Design the upper plate of a drone's hub, 60 a year. It closes a space full of live 44 V parts and must lift off for service. Rubber boots cover the bolted terminals in there, and sleeves the copper return links. Datum: hub centre, x right, y rear.

M3 joints below:
- tube clamps, 11 mm either side of each diagonal at radius 108 and 264, and either side of the x axis at x = ±108, ±143, ±175 and ±207
- spacers at (±60, ±160)

M3 joints above:
- battery posts at x = ±121 and ±161, y = -86, 0 and 86
- a mast foot, on a 21 mm square about (0, -135)

Two battery sockets, 14 x 26 mm with corners of at least 4 mm radius and set askew, rise through the plate at (±28, 65). A plugged 2.5 mm lead passes the centre. A hard landing puts up to 1.5 kN on one clamp's pair of screws. Our shop cannot cut carbon fibre.

The plate has to insulate, spread clamp loads and weigh little. Phenolic laminate does this and can be routed in one set-up from sheet, holes and outline together.

It is 4 mm thick. At 1.5 kN on two screws, each button head presses 750 N on about 16 mm², or 46 MPa, which the laminate bears.

The outline, about 428 x 418 mm, follows the joints: a lobe to each diagonal clamp at radius 264 and one to each side. Between the load paths I cut material away, with eight triangles beside the diagonals, round holes, and four 52 x 30 mm windows. A dropped screw can fall through these openings, and the boots and sleeves below leave soldered 44 V joints bare. So pull both battery plugs before handling screws over the plate; before they go back in, the boots and sleeves must be on and any dropped screw out.

The sockets pass through 28 mm round holes. A 14 x 26 mm socket with rounded corners sweeps about 27 mm, so the hole suits any angle. The same holes are repeated at the front. The centre hole is 20 mm, to pass the lead's plug. All screw holes are 3.4 mm.

CAD program (build123d, mm):

```python
"""Top plate."""

import math
from build123d import *

BOOM_ANGLES = (45, 135, 225, 315)
CORNERS = ((1, 1), (-1, 1), (-1, -1), (1, -1))
CLEAR = {2: 2.4, 3: 3.4, 4: 4.5, 5: 5.5, 6: 6.6}
HUB_T = 4
HUB_OUTLINE = ((92, 168, 110), (177, 210, 4), (210, 177, 4), (172, 108, 40), (172, 55, 15), (192, 33, 10), (214, 33, 6))
HUB_TRIANGLE = ((266, 18), (201, 39), (204, 12))
HUB_HOLES = ((65, 125, 38), (68, 27, 28))
CENTRE_HOLE_D = 20
SOCKET_AT, SOCKET_HOLE_D = (28, 65), 28
SIDE_WINDOW_AT, SIDE_WINDOW = (134, 57), (52, 30)
ROOF_SCREW_Y = 11
STUB_CLAMPS = (108, 264)
GEAR_CLAMPS = (108, 143, 175, 207)  # they share the landing moment; the inner three lie under the deck that the battery posts carry
SPACER_AT = (60, 160)
DECK_X = 141
DECK_POSTS = [(x, y) for x in (-20, 20) for y in (-86, 0, 86)]
MAST_Y = -135
FOOT_SCREWS = 21


def four(x, y):
    return [(sx * x, sy * y) for sx, sy in CORNERS]


def turned(x, y, angle):
    a = math.radians(angle)
    return x * math.cos(a) - y * math.sin(a), x * math.sin(a) + y * math.cos(a)


def rounded(points, radius):
    with BuildSketch() as s:
        Polygon(*points, align=None)
        fillet(s.vertices(), radius)
    return s.sketch


def beside_tubes(y):
    """Two places on each hub clamp, y to either side of its tube."""
    clamps = [(r, a) for a in BOOM_ANGLES for r in STUB_CLAMPS] + [(x, a) for a in (0, 180) for x in GEAR_CLAMPS]
    return [turned(r, s * y, a) for r, a in clamps for s in (1, -1)]


ROOF_SCREWS = beside_tubes(ROOF_SCREW_Y)
DECK_FEET = [(s * DECK_X + x, y) for s in (1, -1) for x, y in DECK_POSTS]
FOOT_HOLES = [(x, MAST_Y + y) for x, y in four(FOOT_SCREWS / 2, FOOT_SCREWS / 2)]


def hub_outline():
    half = [*HUB_OUTLINE, *((x, -y, r) for x, y, r in HUB_OUTLINE[::-1])]
    corners = half + [(-x, -y, r) for x, y, r in half]
    with BuildSketch() as s:
        Polygon(*[c[:2] for c in corners[::-1]], align=None)
        for x, y, r in corners:
            fillet(s.vertices().sort_by_distance((x, y, 0))[0], r)
        for a in BOOM_ANGLES:
            for side in (1, -1):
                add(rounded([turned(r, side * w, a) for r, w in HUB_TRIANGLE[::side]], 3), mode=Mode.SUBTRACT)
        with Locations(*four(*SPACER_AT)):
            Circle(CLEAR[3] / 2, mode=Mode.SUBTRACT)
    return s.sketch


with BuildPart() as p:
    with BuildSketch():
        add(hub_outline())
        for x, y, d in (*HUB_HOLES, (*SOCKET_AT, SOCKET_HOLE_D)):
            with Locations(*four(x, y)):
                Circle(d / 2, mode=Mode.SUBTRACT)
        Circle(CENTRE_HOLE_D / 2, mode=Mode.SUBTRACT)
        with Locations(*four(*SIDE_WINDOW_AT)):
            RectangleRounded(*SIDE_WINDOW, 6, mode=Mode.SUBTRACT)
        with Locations(*ROOF_SCREWS, *DECK_FEET, *FOOT_HOLES):
            Circle(CLEAR[3] / 2, mode=Mode.SUBTRACT)
    extrude(amount=HUB_T)

result = p.part
```
